In a pantograph that scales down hand movement, a level pitch axis and an upright swing axis must cross at one fixed point, and this part joins the two. Measured from that point, an 8 mm pitch shaft runs out to the left through a bearing whose inner ring, 11 mm in outside diameter, ends 81 mm away, and has to be clamped to the part; the swing axis runs in two flanged bearings, 6 x 13 x 5 mm with flanges of 15 x 1.1 mm, whose outer faces lie 8 and 30 mm below the point. Between them a balance weight of 36 mm diameter, level with the point, swings round the upright axis and reaches out to 66 mm from it. The worst load is 210 N up or down at the swing axis, in dry indoor use; 100 pieces a year.

The part has to get from one axis to the other without meeting the balance weight, so it dips under it. A cheek at the left takes the pitch shaft, an arm runs below the weight, and a hub at its end holds the swing bearings. I mill it from a block of 6061 and anodise it.

The arm's top is 19.9 mm below the fixed point, 1.9 mm under the weight. The cheek's inner face is 70 mm out and clears its sweep by 4 mm, of which the shaft's head takes up 2.5 mm.

The arm is 18 x 9 mm and the cheek 10 mm thick. The weakest place is the cheek beside its 8 mm bore: 210 x 75 / (10 x 10² / 6) = 94 MPa at most, a third of the yield strength.

A boss of 11 mm diameter, 1 mm high, presses on the pitch bearing's inner ring only, so the outer ring stays free. The swing seat is reamed right through at 12.99 mm, which puts both bearings in line.

CAD program (build123d, mm):

```python
"""Yoke. Pitches with its shaft and reaches under the balance weight to the swing bearings; its origin is the fixed point."""

from collections import namedtuple
from build123d import *

DOWN = (0, 0, -1)
LEFT = (-1, 0, 0)
RIGHT = (1, 0, 0)
BACK = (0, 1, 0)
CUT = Mode.SUBTRACT
Bearing = namedtuple("Bearing", "bore inner_ring outside width flange flange_t")
BEARING_686 = Bearing(6, 8.2, 13, 5, 15, 1.1)
BEARING_698 = Bearing(8, 11, 19, 6, 22, 1.5)
SEAT_PRESS = 0.01
KING = Vector(30, 82, 50)  # where the fixed point lies in the whole machine; the part itself is drawn from that point
LEVER_Z = 36
LEVER_T = 6
LINK_GAP = 1
HUB_LENGTH, YOKE_HALF, YOKE_ARM_T, YOKE_CHEEK, YOKE_ROOT = 22, 9, 9, (-80, -70), 3
LINK_Z = LEVER_Z + LEVER_T + LINK_GAP


def aim(at, way):
    """The place whose z axis points along way."""
    return Plane(Vector(at), z_dir=Vector(way)).location


def boss(d, at, way, length, mode=Mode.ADD):
    with Locations(aim(at, way)):
        Cylinder(d / 2, length, align=(Align.CENTER, Align.CENTER, Align.MIN), mode=mode)


def drill(d, at, way, depth):
    boss(d, at, way, depth, CUT)


def outline(points, plane=Plane.XY):
    """A sketch through corners (u, v), or (u, v, radius) where they are round."""
    with BuildSketch(plane) as sketch:
        Polygon(*[p[:2] for p in points], align=None)
        for u, v, radius in (p for p in points if len(p) == 3):
            fillet(sketch.vertices().sort_by_distance((u, v, 0))[0], radius)
    return sketch.sketch


def elevation(points, y, mode=Mode.ADD):
    """An outline in x and z, extruded from y[0] to y[1]."""
    extrude(outline(points, Plane.XZ.offset(-y[0])), y[1] - y[0], dir=BACK, mode=mode)


def bearing_seat(bearing, at, way, length, fit=-SEAT_PRESS):
    """One bore for a pair of bearings, whose flanges locate it both ways."""
    drill(bearing.outside + fit, at, way, length)


top = LINK_Z - LINK_GAP - BEARING_686.flange_t - KING.Z
bottom, (outer, inner) = top - HUB_LENGTH + 2 * BEARING_686.flange_t, YOKE_CHEEK
with BuildPart() as yoke:
    elevation([(outer, bottom), (YOKE_HALF, bottom), (YOKE_HALF, top), (-YOKE_HALF, top), *[(x, bottom + YOKE_ARM_T, YOKE_ROOT) for x in (-YOKE_HALF, inner)],
               (inner, YOKE_HALF), (outer, YOKE_HALF)], (-YOKE_HALF, YOKE_HALF))
    fillet(yoke.edges().filter_by(Axis.Z).group_by(Axis.X)[-1], YOKE_HALF - 0.5)
    boss(BEARING_698.inner_ring, (outer, 0, 0), LEFT, LINK_GAP)
    drill(BEARING_698.bore, (outer - LINK_GAP, 0, 0), RIGHT, inner - outer + LINK_GAP)
    bearing_seat(BEARING_686, (0, 0, top), DOWN, HUB_LENGTH)

result = yoke.part
```
